- Closes the air side of a small rubber diaphragm that lets brake fluid expand, and clamps the diaphragm's rim.
- Sits in a titanium housing: a 12 mm bore, 5.7 mm deep, ending in a flat seat. Datum: that seat.
- Diaphragm on the seat: rim 1.25 mm thick, 10 to 11.7 mm across. It seals when squeezed by about a fifth.
- The diaphragm's fold stands up to 2.2 mm over the seat, and its middle moves 2 mm outward as the fluid warms.
- Air must pass freely to the outside.
- Nothing may stand out of the bore, as a cover moves past.
- Outdoor use with splashes, -10 to 40 °C.
- 1,500 pieces a year.

The cap has to set the squeeze without any adjustment. I make it 4.7 mm long, so that pressed in flush with the housing it leaves exactly 1 mm for the 1.25 mm rim, a squeeze of 20%. The assembler only has to push until the faces are level.

It is turned from 7075 bar. The outside is 12.04 mm for a press fit in the 12 mm bore, with a short taper at the inner end to start it straight. Inside it is hollow to 10 mm, so its 1 mm wall lands on the rim and leaves the fold free.

The end wall is 1 mm thick, and its inner face lies 4.7 mm over the seat. The diaphragm rises to 4.2 mm at most, so it never touches. One 1 mm hole in the middle lets the air in and out and keeps most dirt away.

CAD program (CadQuery, mm):

```python
"""Vent cap. z = 0 is its inner end, 1 mm over the housing's seat once pressed in; +z points out of the bore.
BOSS_X and CHAMBER_SEAT, the housing's outer face and its seat, are measured from the housing's axis."""

import cadquery as cq

BOSS_X = 32.5
CHAMBER_D = 10
CHAMBER_SEAT = 26.8
CHAMBER_BORE = 12
DIAPHRAGM_GAP = 1
VENT_CAP_T = 1
VENT_CAP_HOLE = 1
PRESS = 0.04  # added to a turned piece that is pressed in

# Pressed in flush, it squeezes the diaphragm's rim by a fifth
rim, high = (CHAMBER_BORE + PRESS) / 2, BOSS_X - CHAMBER_SEAT - DIAPHRAGM_GAP
cap = (
    cq.Workplane("XZ")
    .polyline([
        (CHAMBER_D / 2, 0),
        (rim - 0.15, 0),
        (rim, 0.5),
        (rim, high),
        (VENT_CAP_HOLE / 2, high),
        (VENT_CAP_HOLE / 2, high - VENT_CAP_T),
        (CHAMBER_D / 2, high - VENT_CAP_T),
    ])
    .close()
    .revolve(360, (0, 0, 0), (0, 1, 0))
)

result = cap
```
